Plates, sensor brackets and the battery cage of a drone all fasten to 22 mm tubes. I want one clamp half for every place, used in facing pairs: 7,200 halves a year.

Take the tube's axis as datum. The plate or bracket lies flat on the clamp, 15 mm from the axis. Two M3 bolts, 30 mm apart and either side of the tube, pass through both halves. The pair must tighten on the tube before the halves meet.

The worst place is under the cage, where six pairs share about 24 kg at 2 g, or 80 N each, pressing down on the upper half. The tightest place leaves 20 mm along the tube. The moulding shop takes no wall over 4.5 mm. Rain and vibration are normal.

At 7,200 a year a small mould is worth having, and with both halves alike one cavity shape serves everywhere. I choose PA6-GF30 for stiffness under bolt load.

The half is 38 mm long over the bolts, 9 mm wide and 14.5 mm high. Its split face stops 0.5 mm short of the tube's axis, so a pair keeps a 1 mm gap and pulls on to the tube. A solid block would be too thick to mould. I core it from the flat face right through to the tube, which leaves two arched ribs about 2.5 mm thick between the bolt columns. The walls round the bolt holes are about 2 mm. The outside has 1 degree of draft and the cored openings 0.7, so the part leaves a plain two-part mould.

The model, in build123d:

```python
"""Tube clamp. Half of a clamp round a tube along y."""

from build123d import *

CLEAR = {3: 3.4, 4: 4.5, 5: 5.5, 6: 6.6}
SPLIT = 0.5
LEG_D = 22
CLAMP_L, CLAMP_W, CLAMP_H, CLAMP_PITCH = 38, 9, 15, 30

with BuildPart() as clamp:
    with BuildSketch(Plane.XY.offset(SPLIT)):
        RectangleRounded(CLAMP_L, CLAMP_W, 4)
    extrude(amount=CLAMP_H - SPLIT, taper=1)
    with BuildSketch(Plane.XY.offset(CLAMP_H)):
        RectangleRounded(LEG_D - 0.5, CLAMP_W - 5, 1.2)
        with GridLocations(CLAMP_PITCH, 0, 2, 1):
            Circle(CLEAR[3] / 2 + 0.15)
    extrude(amount=-CLAMP_H, taper=0.7, mode=Mode.SUBTRACT)
    Cylinder(LEG_D / 2, 2 * CLAMP_W, rotation=(90, 0, 0), mode=Mode.SUBTRACT)

result = clamp.part
```
